Design the four-pole block that hangs on the end of a transformer core; 40,000 a year. x runs outward from the core's end face, z up from the coil's top.

Two No. 8 screws (4.17 mm) come through the core at y = ±39.7, z = 8.4. The core's top is at z = 16.3. The coil reaches x = 18.4 and can bear load; sleeved 2 mm leads rise from it at y = ±6.75 and ±17. The brass terminals are 1.5 mm thick, at 13.5 mm pitch: a pad of 11.2 x 10.4 mm, with a 5 mm strip running 8.2 mm inward from the screw and 10 mm outward, where it is bent down and back. Under each pad stands a tapped collar, 5.7 mm across and 0.7 mm deep; the screw's tip reaches 4.9 mm below the pad. Their 10 mm square washers lift 3.6 mm and must stay square. A link joins neighbours round the outer end of the wall between them.

Each screw sees 150 N down and 1.2 N m, each wire 60 N outward. Live parts need 9.5 mm through air and 12.7 mm over surfaces to the core. A clip-on guard needs a catch.

PBT-GF30 insulates, takes up little water and moulds the whole block in one shot, with two side slides.

A 3.4 mm flange, 94 mm wide, takes the through screws. The terminal screws sit at x = 24, well beyond the spacings. That lever would put 3.6 N m on the flange, so three 2.2 mm ribs reach down to the coil at y = 0 and ±13.5, between the leads.

Walls of 1.8 mm part the bays and rise 4.5 mm above the pads, more than the washer's lift; ribs on them leave 10.9 mm for the 10 mm washer. Each pad lies in a pocket 1.2 mm deep with 0.1 mm play, which takes torque and pull. The inner strip hooks under the back wall, and the floor ends in a round nose of 1.6 mm radius for the bent strip. Skirts part the leads below.

The three inner walls are notched 1.8 mm at their ends for the link. Rails on top and ramps at the sides hold the guard.

CAD program (CadQuery, mm):

```python
"""Terminal block. x = 0 is the core's end face; z = 0 is the parting line, 9.4 mm above the coil's top."""

from math import radians, sqrt, tan

import cadquery as cq

DRAFT, CORNER_R = 0.6, 0.5
UNIT = 25.4 * 5 / 8
E_H = 4 * UNIT
BOLT_SPAN = 5 * UNIT
BASE_T = 1.5
BOBBIN_H = 47.2
PARTING_Z = 74
BAYS, PITCH, WALL = 4, 13.5, 1.8
HEAD_W = BAYS * PITCH + WALL
FLANGE_T, FLANGE_W, FLANGE_UP, FLANGE_DOWN, FLANGE_HOLE = 3.4, 94, 6.8, 5.6, 4.5
NECK_W, DECK_Z, NECK_DOWN = 51, 5, 3.6
NECK_WALL, ROOT_R, RIB_W = 2.8, 1, 2.2
HEAD_X, SKIRT_X, RAIL_X, NOTCH_X, END_X = 15.5, 19.8, 27, 36.8, 38.6
HEAD_UP, HEAD_R, SKIRT_DOWN = 8, 1.5, 7.8
RAIL_Z, RAIL_W, RAIL_R = 5.4, 2.6, 0.8
RAMP_X, RAMP_L, RAMP_TOP = 7, 5.4, 0.5
FLOOR_Z, FLOOR_HOLE, NOSE_X = 2, 6.2, 34
SEAT_X, SEAT_H, SEAT_PLAY, TONGUE_LIFT = 31.5, 1.2, 0.1, 0.05
SCREW_X = 24
BAY_YS = [(bay - (BAYS - 1) / 2) * PITCH for bay in range(BAYS)]
TERMINAL_T, TERMINAL_R = 1.5, 1.6
PAD_L = 11.2
PAD_W = 10.4
TONGUE_X = 8.2
TAIL_W = 5
COIL_Z = BASE_T + UNIT
SEAM_Z = BASE_T + E_H
BOLT_Z = SEAM_Z + UNIT / 2
RIB_DOWN = PARTING_Z - COIL_Z - BOBBIN_H


def span(x0, x1, width, ys=(0,)):
    """Rectangles from x0 to x1, one centred on each of ys."""
    return cq.Sketch().push([((x0 + x1) / 2, y) for y in ys]).rect(x1 - x0, width).reset()


def drafted(x0, x1, width, z, depth, ys=(0,), draft=DRAFT):
    """Drafted blocks from x0 to x1 that reach down from z, one centred on each of ys."""
    inset = depth * tan(radians(draft))
    blocks = cq.Workplane("XY")
    for y in ys:
        blocks = blocks.union(
            cq.Workplane("XY", origin=((x0 + x1) / 2, y, z))
            .rect(x1 - x0, width)
            .workplane(offset=-depth)
            .rect(x1 - x0 - 2 * inset, width - 2 * inset)
            .loft(ruled=True)
        )
    return blocks


def comb(inset=0):
    """Back wall and barriers, with all sides moved in by inset."""
    return (
        span(HEAD_X + inset, END_X - inset, HEAD_W - 2 * inset)
        .vertices("<X")
        .fillet(HEAD_R - inset)
        .reset()
        .push([((HEAD_X + WALL - inset + END_X + WALL) / 2, y) for y in BAY_YS])
        .rect(END_X - HEAD_X + inset, PITCH - WALL + 2 * inset, mode="s")
        .reset()
    )


def terminal_pocket():
    """The room for the flat part of a terminal: clamping pad, tongue, and the strip out to the floor's nose."""
    tail = span(-TONGUE_X - SEAT_PLAY, NOSE_X - SCREW_X + SEAT_PLAY, TAIL_W + 2 * SEAT_PLAY)
    x, y = PAD_L / 2 + CORNER_R, TAIL_W / 2 + CORNER_R
    return (
        cq.Workplane("XY")
        .rect(PAD_L + 2 * SEAT_PLAY, PAD_W + 2 * SEAT_PLAY)
        .extrude(SEAT_H)
        .edges("|Z and >X")
        .fillet(TERMINAL_T / 2 + SEAT_PLAY)
        .union(cq.Workplane("XY").placeSketch(tail).extrude(SEAT_H))
        .edges("|Z")
        .edges(cq.selectors.BoxSelector((-x, -y, -SEAT_H), (x, y, 2 * SEAT_H)))
        .fillet(TERMINAL_T / 2 - SEAT_PLAY)
    )


def tongue_windows():
    """The room under the block's back wall into which the terminals hook"""
    return drafted(HEAD_X, HEAD_X + WALL, TAIL_W + TERMINAL_T, FLOOR_Z + TERMINAL_T + TONGUE_LIFT,
                   DECK_Z + NECK_DOWN, BAY_YS, draft=-DRAFT)


def rails(wall_ys):
    """Rails for the customer's finger guard; their inner ends run down to the floor and keep the clamp washers square."""
    plan = (
        span(RAIL_X, END_X, RAIL_W, wall_ys)
        .push([((RAIL_X + END_X) / 2, 0)])
        .rect(END_X - RAIL_X, BAYS * PITCH, mode="i")
        .reset()
    )
    return (
        cq.Workplane("XY", origin=(0, 0, FLOOR_Z))
        .placeSketch(plan)
        .extrude(HEAD_UP - FLOOR_Z, taper=DRAFT)
        .cut(cq.Workplane("XY").placeSketch(span(SEAT_X, END_X, HEAD_W)).extrude(RAIL_Z))
    )


wall_ys = [(wall - BAYS / 2) * PITCH for wall in range(BAYS + 1)]

# flange
block = (
    cq.Workplane("XY")
    .placeSketch(span(-FLANGE_T, FLANGE_T, FLANGE_W))
    .extrude(FLANGE_UP, taper=DRAFT)
    .union(drafted(-FLANGE_T, FLANGE_T, FLANGE_W, 0, FLANGE_DOWN))
)
# neck
block = block.union(
    cq.Workplane("XY")
    .placeSketch(span(-FLANGE_T, HEAD_X + WALL / 2, NECK_W))
    .extrude(DECK_Z, taper=DRAFT)
).union(drafted(-FLANGE_T, HEAD_X + WALL / 2, NECK_W, 0, NECK_DOWN))
# back wall and barriers
comb_foot = comb(NECK_DOWN * tan(radians(DRAFT))).moved(cq.Location(cq.Vector(0, 0, -NECK_DOWN)))
block = block.union(
    cq.Workplane("XY").placeSketch(comb()).extrude(HEAD_UP, taper=DRAFT)
).union(cq.Workplane("XY").placeSketch(comb(), comb_foot).loft(ruled=True))
# skirts between the leads
block = block.union(drafted(SKIRT_X, END_X, WALL, 0, SKIRT_DOWN, wall_ys))

root = cq.selectors.BoxSelector(
    (FLANGE_T / 2, -HEAD_W / 2, -NECK_DOWN - CORNER_R),
    (FLANGE_T, HEAD_W / 2, DECK_Z + CORNER_R),
)
block = block.edges(root).fillet(ROOT_R)

# A heel lies on the core's face
block = block.union(
    drafted(-NECK_WALL, NECK_WALL, NECK_W, -FLANGE_DOWN, RIB_DOWN - FLANGE_DOWN)
).cut(cq.Workplane("YZ").rect(2 * FLANGE_W, 2 * FLANGE_W).extrude(-FLANGE_W))

# The neck is cored from below; its three ribs stand on the coil and bear the screwdriver's push
ceiling = DECK_Z - NECK_WALL
block = block.cut(
    drafted(FLANGE_T + CORNER_R, HEAD_X + CORNER_R, NECK_W - 2 * NECK_WALL, ceiling,
            DECK_Z + NECK_DOWN, draft=-DRAFT)
).union(drafted(WALL, SKIRT_X + WALL, RIB_W, ceiling, ceiling + RIB_DOWN, wall_ys[1:-1]))

# Floor of the bays; the terminals' tails are clinched round its nose
block = block.union(
    cq.Workplane("XZ")
    .moveTo(HEAD_X + WALL / 2, 0)
    .lineTo(HEAD_X + WALL / 2, FLOOR_Z)
    .lineTo(NOSE_X, FLOOR_Z)
    .threePointArc(
        (NOSE_X + TERMINAL_R, FLOOR_Z - TERMINAL_R),
        (NOSE_X - sqrt(TERMINAL_R**2 - (FLOOR_Z - TERMINAL_R) ** 2), 0),
    )
    .close()
    .extrude(wall_ys[-1], both=True)
)

# Each pad lies in a pocket that takes the screw's torque and the wire's pull
seat = (
    cq.Workplane("XY", origin=(0, 0, FLOOR_Z))
    .placeSketch(span(SCREW_X - (PAD_L - TERMINAL_T) / 2, SEAT_X, BAYS * PITCH))
    .extrude(SEAT_H)
)
pocket = terminal_pocket()
for y in BAY_YS:
    seat = seat.cut(pocket.translate((SCREW_X, y, FLOOR_Z)))
block = block.union(seat).cut(tongue_windows())
block = block.cut(
    cq.Workplane("XY")
    .pushPoints([(SCREW_X, y) for y in BAY_YS])
    .circle(FLOOR_HOLE / 2)
    .extrude(HEAD_UP, both=True)
)
block = block.union(rails(wall_ys))

# The inner barriers are notched for a link's bridge, rounded above and bevelled below
notch, sill = END_X - NOTCH_X, FLOOR_Z - 2 * TERMINAL_R
rail_end = (
    cq.Workplane("XZ")
    .moveTo(NOTCH_X, (RAIL_Z + HEAD_UP) / 2)
    .rect(2 * notch, HEAD_UP - RAIL_Z)
    .extrude(BAY_YS[-1], both=True)
    .edges("|Y")
    .fillet(RAIL_R)
)
bridge = (
    cq.Workplane("XZ")
    .moveTo(END_X, (sill + HEAD_UP) / 2)
    .rect(2 * notch, HEAD_UP - sill)
    .extrude(BAY_YS[-1], both=True)
    .cut(rail_end)
)
bevel = (
    cq.Workplane("XZ")
    .polyline([(NOTCH_X, -SKIRT_DOWN), (END_X, -SKIRT_DOWN), (END_X, notch - SKIRT_DOWN)])
    .close()
    .extrude(BAY_YS[-1], both=True)
)
block = block.cut(bridge).cut(bevel)

# Ramps on which the finger guard catches
top = NECK_W / 2 + RAMP_TOP
ramp = (
    cq.Workplane("YZ", origin=(RAMP_X, 0, 0))
    .polyline([(top - WALL, 0), (HEAD_W / 2, 0), (top, DECK_Z), (top - WALL, DECK_Z)])
    .close()
    .extrude(RAMP_L)
)
block = block.union(ramp).union(ramp.mirror("XZ"))

block = block.cut(
    cq.Workplane("YZ", origin=(0, 0, BOLT_Z - PARTING_Z))
    .rarray(BOLT_SPAN, 1, 2, 1)
    .circle(FLANGE_HOLE / 2)
    .extrude(2 * FLANGE_T)
)

result = block
```
